- Task: cushion the first touch when a shock absorber starts to brake, and keep the absorber from rattling between strokes.
- Shut in a 13 mm bore between two flat faces, 7.0 mm apart at rest.
- A 4 mm steel stem stands in the middle of one face. It meets the other face after 0.5 mm of travel and carries the rest of the load.
- It must press on both faces at rest.
- One squeeze per machine cycle, up to 1,800 an hour.
- Compressed air with traces of grease, 5 to 60 °C.
- Yearly need: 3,000.

A ring round the stem uses the space that is there. I make it 7.6 mm long, so it goes in with 0.6 mm of preload. At full travel it is squeezed by 1.1 mm, or 14%, which is modest for polyurethane.

Rubber-like material keeps its volume, so it needs somewhere to go. The wide end is 11.6 mm across. If all the bulge went outward it would grow to about 12.4 mm, still inside the 13 mm bore. The 4.4 mm hole clears the stem.

It is injection moulded in TPU of 95 Shore A in a small mould, parted at the wide end. The outside tapers to 11.0 mm for release, and the narrow end has a 0.5 mm radius.

CAD program (build123d, mm):

```python
"""Elastomer damper."""

from build123d import *

LEAD_IN = 0.5
PISTON_L = 87
NOSE_WALL = 5.5
PLUG_L = 10.5
ABSORBER_L = 62
THRUST_T = 2
DAMPER_D, DAMPER_TOP_D, DAMPER_BORE_D, DAMPER_PRELOAD = 11.6, 11, 4.4, 0.6  # 95 Shore A
DAMPER_Z = NOSE_WALL + ABSORBER_L + THRUST_T
DAMPER_L = PISTON_L - PLUG_L - DAMPER_Z + DAMPER_PRELOAD
UP = (Align.CENTER, Align.CENTER, Align.MIN)

with BuildPart() as damper:
    Cone(DAMPER_D / 2, DAMPER_TOP_D / 2, DAMPER_L, align=UP)
    fillet(damper.edges().filter_by(GeomType.CIRCLE).sort_by(Axis.Z)[-1], LEAD_IN)
    Cylinder(DAMPER_BORE_D / 2, DAMPER_L, align=UP, mode=Mode.SUBTRACT)

result = damper.part
```
